An air cylinder's rod has to carry a mask holder that runs on its own rails. The joint must pass 804 N in push and 603 N in pull, yet let the holder shift about half a millimetre sideways, or the rod's bush is loaded.

The rod ends in M14 x 1.5. A thin nut, 22 mm across flats and 25.2 mm over its rounded corners, jams your part from behind.

Seen from the rod's tip, the holder offers a hole 22 mm across and 7 mm deep, then a pocket 31 mm across and 5 mm deep. A split cap with a 26.5 mm hole closes the pocket behind. The rod may reach 1.5 mm past your part into the hole.

It hangs over open masks in a clean room, so no coating that can flake. 2,000 a year.

A flange caught in the pocket carries both directions and can still float. I make it 30 mm across and 4.5 mm thick: 0.5 mm of play all round and 0.5 mm along. A 21 mm boss, 5 mm long, stands in the 22 mm hole with the same side play and lengthens the thread to 9.5 mm.

In pull the cap bears on the outer edge of the flange. Less the spanner flats and chamfer, that is about 90 mm², so 603 N gives 6.7 MPa. Push has more area.

Two flats on the flange, 25 mm apart, hold it while the nut is jammed. They clear the 21 mm boss, which stays round.

Stainless 303 needs no plating and cuts freely. The part is turned and tapped from bar, then the flats are milled. The turned edges have 0.3 mm chamfers.

CAD program (CadQuery, mm):

```python
"""Coupling."""

import cadquery as cq

EDGE = 0.3  # usual chamfer and lead-in
ROD_THREAD = (14, 1.5)
COUPLING_D = 30
COUPLING_T = 4.5
BOSS_D = 21
BOSS_L = 5
COUPLING_FLATS = 25
COUPLING_L = BOSS_L + COUPLING_T
COUPLING_OUT = [(BOSS_D - 2 * EDGE, 0), (BOSS_D, EDGE), (BOSS_D, BOSS_L), (COUPLING_D - 2 * EDGE, BOSS_L), (COUPLING_D, BOSS_L + EDGE),
                (COUPLING_D, COUPLING_L - EDGE), (COUPLING_D - 2 * EDGE, COUPLING_L)]


def half_section(outside, inside):
    """Half the section of a round piece, between two contours."""
    return cq.Workplane("XZ").polyline([(d / 2, z) for d, z in outside + inside[::-1]]).close()


def chamfered(d, contour):
    """A bore as long as the contour, with a lead-in at each end."""
    (_, z0), (_, z1) = contour[0], contour[-1]
    return [(d + 2 * EDGE, z0), (d, z0 + EDGE), (d, z1 - EDGE), (d + 2 * EDGE, z1)]


flats = (
    cq.Workplane("XY")
    .rarray(COUPLING_FLATS + COUPLING_D, 1, 2, 1)
    .box(COUPLING_D, COUPLING_D, COUPLING_L, centered=(True, True, False))
)

coupling = (
    half_section(COUPLING_OUT, chamfered(ROD_THREAD[0], COUPLING_OUT))
    .revolve(360, (0, 0, 0), (0, 1, 0))
    .cut(flats)
)

result = coupling
```
